If a microplate spills over a robot's turning deck, the liquid must not reach the slip ring in the deck's hub or the wires that leave it. This guard turns with the deck and keeps it out. Heights are from the bench, radii from the axis.

- Deck: top at 44 mm. It may be recessed to 42.5 mm for the guard.
- Hub: the bore and a ring of counterbored screws, together 74.5 mm across, stay open inside the guard.
- Wire groove: 7 mm wide, running straight out from the hub to 121 mm radius. Eight wires come up out of it at 114 mm, inside the cover of a tower that stands on the deck and turns with it. The cover keeps off what falls from above, but it ends 0.3 mm above the deck, so liquid can run in under it.
- A fixed nest hangs over the hub: its rim, from 94 to 148 mm diameter, has its underside at 45 mm; inside 94 mm the underside is at 47.5 mm. Nothing may touch as the deck turns.
- Liquids: samples and 70% ethanol, at 4 to 40 °C.
- 200 a year.

One piece does both jobs, a dam round the hub and a roof over the groove, so there is no joint between them to leak.

The dam is a ring of 77 mm inside and 86 mm outside diameter. It rises 2.8 mm above the deck and stops 0.7 mm under the nest, whose rim hangs lower outside it. Its bore clears the counterbores by 1.25 mm all round.

The roof is a tongue 11 mm wide and 1.5 mm thick. It bears on 2 mm of deck at each side of the groove and lies flush, so the nest's rim passes 1 mm above it and liquid runs across. Where the wires come up, a collar as high as the dam surrounds a 14 × 7 mm opening with 2 mm walls.

I mill it from 6061-T6, which bears alcohol and lets the height change between ring, tongue and collar without added parts. It is bedded in sealant, which closes the gap round its edge.

The model, in build123d:

```python
"""Spill guard."""

from build123d import *

PLINTH = 44
GUARD_D = 86
GUARD_Z = 42.5
GUARD_TOP = 46.8
GROOVE_W = 7
OUTLET = 114
UP = Rot(0, 0, 0)
CUT = Mode.SUBTRACT
ON = (Align.CENTER, Align.CENTER, Align.MIN)


def disc(d, z0, z1, mode=Mode.ADD, at=((0, 0),)):
    with Locations(*at), Locations((0, 0, z0)):
        Cylinder(d / 2, z1 - z0, align=ON, mode=mode)


def slot(length, width, z0, z1, mode=Mode.ADD, at=(UP,), turn=90):
    with BuildSketch(*[Plane(p).offset(z0) for p in at], mode=Mode.PRIVATE) as section:
        SlotOverall(length, width, rotation=turn)
    extrude(section.sketch, z1 - z0, mode=mode)


def guard_plan(grow):
    with BuildSketch(Plane.XY.offset(GUARD_Z), mode=Mode.PRIVATE) as section:
        Circle(GUARD_D / 2 + grow)
        with Locations(((OUTLET + 3.5) / 2, 0)):
            SlotCenterToCenter(OUTLET + 3.5, GROOVE_W + 4 + 2 * grow)
        fillet(section.vertices().filter_by_position(Axis.X, 0, GUARD_D), 4 - grow)
    return section.sketch


with BuildPart() as guard:
    extrude(guard_plan(0), PLINTH - GUARD_Z)
    disc(GUARD_D, PLINTH, GUARD_TOP)
    slot(18, GROOVE_W + 4, PLINTH, GUARD_TOP, at=[Pos(OUTLET, 0)], turn=0)
    disc(GUARD_D - 9, GUARD_Z, GUARD_TOP, CUT)
    slot(14, GROOVE_W, GUARD_Z, GUARD_TOP, CUT, [Pos(OUTLET, 0)], 0)

result = guard.part
```
